- Takes a gearmotor's torque out of a sealed case to a pinion in pool water.
- Positions along the axis, from the inner face of its bearing, outward positive:
  - coupling disc: slot 4.15 wide, floor at −8.3, mouth at −3.3
  - bearing 608 (8 × 22 × 7): 0 to 7; it must hold the shaft both ways
  - support ring, 16 inside: 7 to 8.5
  - two lip seals for an 8 mm shaft: 8.5 to 20.5
  - plastic bush, bore 8.06: 27 to 34
  - pinion: socket for an 8 mm round with two flats 6.04 apart, 35 to 45, then a 2.5 web; held by an M4 × 10 screw and a 0.8 washer
- Torque 1.2 N m, 1.9 at peak; 110 N sideways at 41; about 80 rpm.
- Dry inside, chlorinated or salt water with sand outside.
- 40,000 a year.

Salt and chlorine rule out plain steel, so the shaft is 316 stainless. Bearing, seals and bush all fix it at 8 mm. Strength is no issue: 110 N acts 7 mm beyond the bush, and bends even the flatted, drilled section there with only about 22 MPa. The torque asks more: its peak of 1.9 N m shears the tang, the weakest section, with about 65 MPa, and annealed 316 yields in shear at about 118.

It is turned from both ends, 53.1 long. A collar, 10 across and 1.2 wide, stops the bearing on its outer side and turns inside the support ring. A clip in a 7 mm groove holds the other side. The bearing goes on from the inner end and the seals from the outer, over a thin tapered sleeve that covers the flats, whose sharp edges would cut the lips.

The inner end is milled to a tang 4 thick and 5.5 long, 0.2 short of the slot's floor, so that the coupling can slide. The outer 12 mm has two flats 6 apart, which carry the torque; the M4 thread, 10 deep, only retains the pinion. Bearing seat and seal land are ground, since a turned spiral would pump water under the lips.

The model, in build123d:

```python
"""Output shaft. Its axis is z, outward positive; the inner face of its bearing lies at z = 125."""

from build123d import *

SIDES = (-1, 1)
TRACK_Y = 158
PINION_WEB = 12
END_CHAMFER = 0.5
SHAFT_D = 8
SHAFT_FLAT = 3
TANG = 4
TANG_END = 5.5
COUPLING_Y = 109.7
COUPLING = (15, 12, 5)
BEARING_Y = 125
BEARING = (8, 22, 7)


def brick(x0, x1, y0, y1, z0, z1):
    return Solid.make_box(abs(x1 - x0), abs(y1 - y0), abs(z1 - z0), Plane((min(x0, x1), min(y0, y1), min(z0, z1))))


SHAFT_IN, SHAFT_OUT = COUPLING_Y + COUPLING[1] - COUPLING[2] + 0.2, TRACK_Y + PINION_WEB
SHAFT_FLATS = ((TANG / 2, SHAFT_IN, SHAFT_IN + TANG_END), (SHAFT_FLAT, TRACK_Y, SHAFT_OUT))  # from the axis, start, end
COLLAR, CLIP_GROOVE = (10, 1.2), (7, 0.95)  # DIN 6799 7
SHAFT_THREAD, TAP_DRILL, SHAFT_CENTRE = (4, 10, 14), 3.3, 4.8  # M4, depth of thread and of hole

r, c, collar, groove = SHAFT_D / 2, END_CHAMFER, BEARING_Y + BEARING[2], BEARING_Y - CLIP_GROOVE[1]
tap, drill, threaded, drilled = SHAFT_THREAD[0] / 2, TAP_DRILL / 2, SHAFT_OUT - SHAFT_THREAD[1], SHAFT_OUT - SHAFT_THREAD[2]
with BuildPart() as shaft:
    with BuildSketch(Plane.XZ):
        Polygon((0, SHAFT_IN), (r - c, SHAFT_IN), (r, SHAFT_IN + c), (r, groove), (CLIP_GROOVE[0] / 2, groove), (CLIP_GROOVE[0] / 2, BEARING_Y), (r, BEARING_Y), (r, collar), (COLLAR[0] / 2, collar),
                (COLLAR[0] / 2, collar + COLLAR[1]), (r, collar + COLLAR[1]), (r, SHAFT_OUT - c), (r - c, SHAFT_OUT), (SHAFT_CENTRE / 2, SHAFT_OUT), (tap, SHAFT_OUT + tap - SHAFT_CENTRE / 2),
                (tap, threaded), (drill, threaded), (drill, drilled), (0, drilled - 0.6), align=None)
    revolve(axis=Axis.Z)
    add([brick(way * flat, way * SHAFT_D, -r, r, *span) for flat, *span in SHAFT_FLATS for way in SIDES], mode=Mode.SUBTRACT)

result = shaft.part
```
